Purpose: a flat seat between a drone motor and the hollow mount under it. The origin is the motor axis, with x pointing away from the aircraft.

The motor is up to 60 mm across. It is held from below by M3 screws, either four on a 25 mm circle or a cross 19 mm along x and 25 along y. Its shaft end and clip, up to 11 mm across, stick out underneath. Its leads must drop through the seat on the aircraft's side.

The mount has a 3 mm step at x = -33.5 and rails that are 39 mm apart over their outsides there, 45 at x = 16.5 and 37 at x = 30.5, where they end. M2.5 threads wait at (-28.8, ±15.4) and (16, ±18).

Thrust is 27 N upward. Nothing may stand up under the motor. 8,000 a year.

Only holes and an outline are needed, so this is 2 mm phenolic sheet, routed. It lies below the top of the 3 mm step, and its edge stays 0.2 mm clear of it.

Four round holes of 3.2 mm serve the 25 mm circle. The cross gets two more along x and two short slots along y, which accept 19 to 25 mm. A 12 mm centre hole clears the shaft clip.

The M2.5 screws are countersunk flush, because the motor covers the pair at x = 16. Slots of 5.5 x 26 mm stand at x = ±23.5, and the inner one passes the leads.

The most stressed section runs through the shaft hole and both short slots, with about 19 mm of material left. Thrust between the screw rows bends it with 27 x 28.8 x 16/44.8 = 278 N mm, or 22 MPa, before the motor's own stiffness helps.

The part in CadQuery (millimetres):

```python
"""Motor plate."""

import cadquery as cq

SHEET = 2  # thickness
M3_CLOSE_HOLE = 3.2
M25_HOLE = 2.9
SHOULDER = (-44, 19)
WIDEST = (16.5, 22.5)
NOSE = (30.5, 18.5)
DECK_CORNER_R = 1.5
STEP_X = -33.5
STEP_PLAY = 0.2
DECK_SCREWS = ((-28.8, 15.4), (16, 18))  # flush under the motor
MOTOR_CIRCLE, MOTOR_CROSS, SHAFT_HOLE = 25, 19, 12  # motor seat: 4 x M3 on PCD 25, or 19 x 25
WIRE_SLOT_X, WIRE_SLOT = 23.5, (5.5, 26)
SINK_D = 5.6  # ISO 10642 M2.5


def both_sides(half):
    """A closed outline from its half at +y."""
    return [*half, *[(x, -y) for x, y in reversed(half) if y]]


DECK_HOLES = [(x, side * y) for x, y in DECK_SCREWS for side in (1, -1)]


def deck_half_width(x):
    """Half the mount's width, between its shoulder and its widest place."""
    return SHOULDER[1] + (x - SHOULDER[0]) * (WIDEST[1] - SHOULDER[1]) / (WIDEST[0] - SHOULDER[0])


start = STEP_X + STEP_PLAY
wire_slots = (
    cq.Workplane("XY")
    .pushPoints([(-WIRE_SLOT_X, 0), (WIRE_SLOT_X, 0)])
    .rect(*WIRE_SLOT)
    .extrude(SHEET)
    .edges("|Z")
    .fillet(DECK_CORNER_R)
)
slot_y = (MOTOR_CIRCLE + MOTOR_CROSS) / 4

result = (
    cq.Workplane("XY")
    .polyline(both_sides([NOSE, WIDEST, (start, deck_half_width(start))]))
    .close()
    .extrude(SHEET)
    .edges("|Z")
    .fillet(DECK_CORNER_R)
    .cut(wire_slots)
    .faces(">Z")
    .workplane(origin=(0, 0, SHEET))
    .pushPoints([(0, -slot_y), (0, slot_y)])
    .slot2D((MOTOR_CIRCLE - MOTOR_CROSS) / 2 + M3_CLOSE_HOLE, M3_CLOSE_HOLE, 90)
    .cutThruAll()
    .pushPoints([(0, 0)])
    .hole(SHAFT_HOLE)
    .polarArray(MOTOR_CIRCLE / 2, 45, 360, 4)
    .hole(M3_CLOSE_HOLE)
    .pushPoints([(-MOTOR_CROSS / 2, 0), (MOTOR_CROSS / 2, 0)])
    .hole(M3_CLOSE_HOLE)
    .pushPoints(DECK_HOLES)
    .cskHole(M25_HOLE, SINK_D, 90)
)
```
